The top plate of a pipettor's lifting head closes two 21 mm bushing bores and carries the motor, gas spring and covers. From the tip array's centre (x right, y rear), the motor has a 22 mm pilot at (0, 49) and M3 threads on a 31 mm square; 12 mm shafts pass at (±45, 65); M4 threads in the carrier below lie at (±45, 46) and (±35, 75); the gas spring's M4 end is at (−25.25, 63); covers and stays need M4 threads at (±64.5, 2), (±64.5, 57), (±22, −8), (±51.5, 24), (±35, 11) and (±35, 31); a lock block takes M3 screws from below at (63, 67) and (63, 76); and a sensor plug needs a 10 mm passage at (27.5, 48). Motor thrust peaks at 450 N, the cover leaves 141 mm of width, the column starts at y = 81, and 200 are made yearly.

Motor thrust sets the thickness, and the many threads set the process. I mill the plate from 6061-T6, 6 mm thick, with the motor's pilot and the carrier's screw holes cut in one set-up so that the screw lines up with its nut.

As a rough upper case, take 450 N in the middle of the 90 mm between screws, carried only by the strip over the carrier, 40.5 mm less the 22 mm pilot. That gives 10,125 N mm / 111 mm³ = 91 MPa, well below the alloy's yield of about 275 MPa.

The outline is 140 × 93.5 mm, which reaches every cover thread and stays inside the cover. Shaft holes of 13 mm clear the shafts but hold the bushings in. The carrier's screws are countersunk to leave the top flat. The motor's screws come from below, in counterbores 3.2 mm deep that sink their heads clear of the drive.

CAD program (build123d, mm):

```python
"""Head plate. Keeps the upper bushings in, and carries motor, gas spring and covers."""

import math
from typing import NamedTuple
from build123d import *

UP = (0, 0, 1)
DOWN = (0, 0, -1)
SIDES = (-1, 1)
ON_BASE = (Align.CENTER, Align.CENTER, Align.MIN)
PITCH = {3: 0.5, 4: 0.7, 5: 0.8, 6: 1, 8: 1}
CLEAR = {3: 3.4, 4: 4.5, 5: 5.5}
CBORE = {3: 6, 4: 7.5}
SUNK_HEAD = 2.24
DRILL_POINT, LEAD_IN = 140, 0.4
BLOCK_X = 25.25
SHAFT_X = 45
SHAFT_Y = 65
GAS_X = -BLOCK_X
GAS_Y = 63
CARRIER_REAR = 79
FLANGE_HALF = 70
CARRIER_SCREWS = [(s * x, y) for s in SIDES for x, y in ((SHAFT_X, 46), (35, 75))]
SHAFT_HOLE = 13
PLATE_T = 6
PLATE_FRONT = -14
PLATE_R = 4
LEAD_HOLE = (27.5, 48)
LEAD_HOLE_D = 10
LOCK_Y = 71.5
LOCK_BLOCK_X = 63
LOCK_SCREW_PITCH = 9
SCREW_Y = 49
MOTOR_PILOT = 22
MOTOR_HOLES = 31
LUG_X = 64.5
LUG_Y = (2, 57)
CHIN_PLATE_H = 164
POSTS = [(22, -8, CHIN_PLATE_H), (51.5, 24, 165)]  # x and y of cover threads; the third value is not used here
STAY_X = 35
STAY_SCREW_Y = (11, 31)


class Holes(NamedTuple):
    """Like holes in one face: where they start, the way the face looks, and what each tool cuts."""

    at: list
    out: tuple
    drill: float
    depth: float
    through: bool = False
    flat: bool = False
    cbore: tuple = None
    sink: float = None
    tap: tuple = None
    ream: tuple = None


def level(points, z):
    return [(x, y, z) for x, y in points]


def plain(at, out, d, thickness):
    return Holes(at, out, d, thickness, through=True)


def clearance(at, out, m, thickness, sunk=0):
    return Holes(at, out, CLEAR[m], thickness, through=True, cbore=(CBORE[m], sunk) if sunk else None)


def countersunk(at, out, m, thickness):
    return Holes(at, out, CLEAR[m], thickness, through=True, sink=SUNK_HEAD * m)


def tapped(at, out, m, depth, through=False):
    return Holes(at, out, round(m - PITCH[m], 1), depth + (0 if through else 3 * PITCH[m]), through, tap=(m, depth))


def reamed(at, out, d, depth, through=False):
    return Holes(at, out, d - (0.3 if d < 13 else 0.5), depth, through, flat=not through, sink=d + 2 * LEAD_IN, ream=(d, depth - (0 if through else 0.5)))


def places(at, out, lift=0):
    return [Plane(Vector(p) + Vector(out) * lift, z_dir=out).location for p in at]


def cutter(h):
    """All that the tools take out of one hole, along -z."""
    with BuildPart() as tool:
        for d, depth in filter(None, ((h.drill, h.depth), h.cbore, h.tap, h.ream)):
            with Locations((0, 0, -depth)):
                Cylinder(d / 2, depth, align=ON_BASE)
        if h.sink:
            with Locations((0, 0, -h.sink / 2)):
                Cone(0, h.sink / 2, h.sink / 2, align=ON_BASE)
        if not (h.through or h.flat):
            point = h.drill / 2 / math.tan(math.radians(DRILL_POINT / 2))
            with Locations((0, 0, -h.depth - point)):
                Cone(0, h.drill / 2, point, align=ON_BASE)
    return tool.part


def drill(groups):
    """Cuts these holes in the part that is being built."""
    for h, tool in [(h, cutter(h)) for h in groups]:
        with Locations(*places(h.at, h.out)):
            add(tool, mode=Mode.SUBTRACT)


def both(half):
    return -half, half


def outline(points, radius=0, corners=None):
    """A polygon, with all corners or the numbered ones rounded."""
    with BuildSketch() as sketch:
        with BuildLine():
            Polyline(*points, close=True)
        make_face()
        if radius:
            chosen = [points[k] for k in corners] if corners else points
            fillet([v for v in sketch.vertices() if any(math.dist((v.X, v.Y), p) < 0.01 for p in chosen)], radius)
    return sketch.sketch


def rectangle(x, y, radius=0):
    return outline([(x[0], y[0]), (x[1], y[0]), (x[1], y[1]), (x[0], y[1])], radius)


LUGS = [(s * LUG_X, y) for s in SIDES for y in LUG_Y]
SCOOP_POSTS = [(s * x, y, top) for s in SIDES for x, y, top in POSTS]
STAY_SCREWS = [(s * STAY_X, y) for s in SIDES for y in STAY_SCREW_Y]
SHAFTS = [(s * SHAFT_X, SHAFT_Y) for s in SIDES]
MOTOR_PATTERN = [(a * MOTOR_HOLES / 2, b * MOTOR_HOLES / 2) for a in SIDES for b in SIDES]
MOTOR_SCREWS = [(x, SCREW_Y + y) for x, y in MOTOR_PATTERN]
LOCK_SCREWS = [(LOCK_BLOCK_X, LOCK_Y + s * LOCK_SCREW_PITCH / 2) for s in SIDES]
MOTOR_SCREW_SUNK = 3.2
PLATE_HOLES = [reamed([(0, SCREW_Y, PLATE_T)], UP, MOTOR_PILOT, PLATE_T, True), plain(level(SHAFTS, PLATE_T), UP, SHAFT_HOLE, PLATE_T),
               countersunk(level(CARRIER_SCREWS, PLATE_T), UP, 4, PLATE_T), clearance([(GAS_X, GAS_Y, PLATE_T)], UP, 4, PLATE_T),
               tapped(level(LUGS + STAY_SCREWS + [p[:2] for p in SCOOP_POSTS], PLATE_T), UP, 4, PLATE_T, True),
               clearance(level(LOCK_SCREWS, PLATE_T), UP, 3, PLATE_T), plain(level([LEAD_HOLE], PLATE_T), UP, LEAD_HOLE_D, PLATE_T),
               clearance(level(MOTOR_SCREWS, 0), DOWN, 3, PLATE_T, MOTOR_SCREW_SUNK)]


def plate_outline():
    return rectangle(both(FLANGE_HALF), (PLATE_FRONT, CARRIER_REAR + 0.5), PLATE_R)


with BuildPart() as plate:
    extrude(plate_outline(), PLATE_T)
    drill(PLATE_HOLES)

result = plate.part
```
